Please design the overflow outlet for a stainless cutting tank. It has to keep the water at 830 mm above the floor, which is 50 mm over the slats that carry the work.

It joins the outside of the tank's rear wall, 4.76 mm of stainless sheet. There the wall gets a round hole, centred 850 mm above the floor and cut to match your bore. The site's drain hose has a 48 mm bore and is held by a clip; it needs at least 60 mm of straight, plain length.

The jets add up to 3.8 l/min. The water carries fine garnet, and there is no pressure. One per machine, 25 a year.

The drain hose fixes the pipe. Standard 1 1/2 inch pipe, 48.3 mm outside with a 3.7 mm wall, fits the hose's 48 mm and has a bore of 40.9 mm. In a hole centred at 850 mm, the lowest point of that bore would lie at 829.5 mm, which looks right for water at 830.

The flow asks for much less: 3.8 l/min through 13 cm² would be 0.05 m/s if the pipe ran full. The wide bore leaves room for garnet that settles.

But the pipe runs only partly full, and the water must stand above its lowest point to run off. At 3.8 l/min the stream is about 10 mm deep and 2.4 cm² in section; its 0.26 m/s takes another 3.5 mm of head. So with both jets on and the hole at 850 mm, the water would settle near 843 mm, 13 mm above the level asked for. The designer of the rear wall is therefore asked to centre the hole at 837 mm instead of 850. The water then stands at 830 mm while both jets cut, and drains to 817 mm when they are off, still 37 mm over the slats. The pipe is the same for either height.

A length of 90 mm gives the hose and clip their 60 mm and keeps them away from the weld. The pipe is 304 like the wall, sawn square at both ends and welded on. It has no bead or thread, since the clip holds the hose without pressure.

CAD program (CadQuery, mm):

```python
"""Overflow pipe, drawn upright: z = 0 is the end that is welded to the tank's wall, and z points straight out of the wall, level, from the centre of the wall's hole (asked for at 837 above the floor instead of 850)."""

import cadquery as cq

PIPE = (48.3, 3.7)

length = 90

pipe = (
    cq.Workplane("XY")
    .circle(PIPE[0] / 2)
    .circle(PIPE[0] / 2 - PIPE[1])
    .extrude(length)
)

result = pipe
```
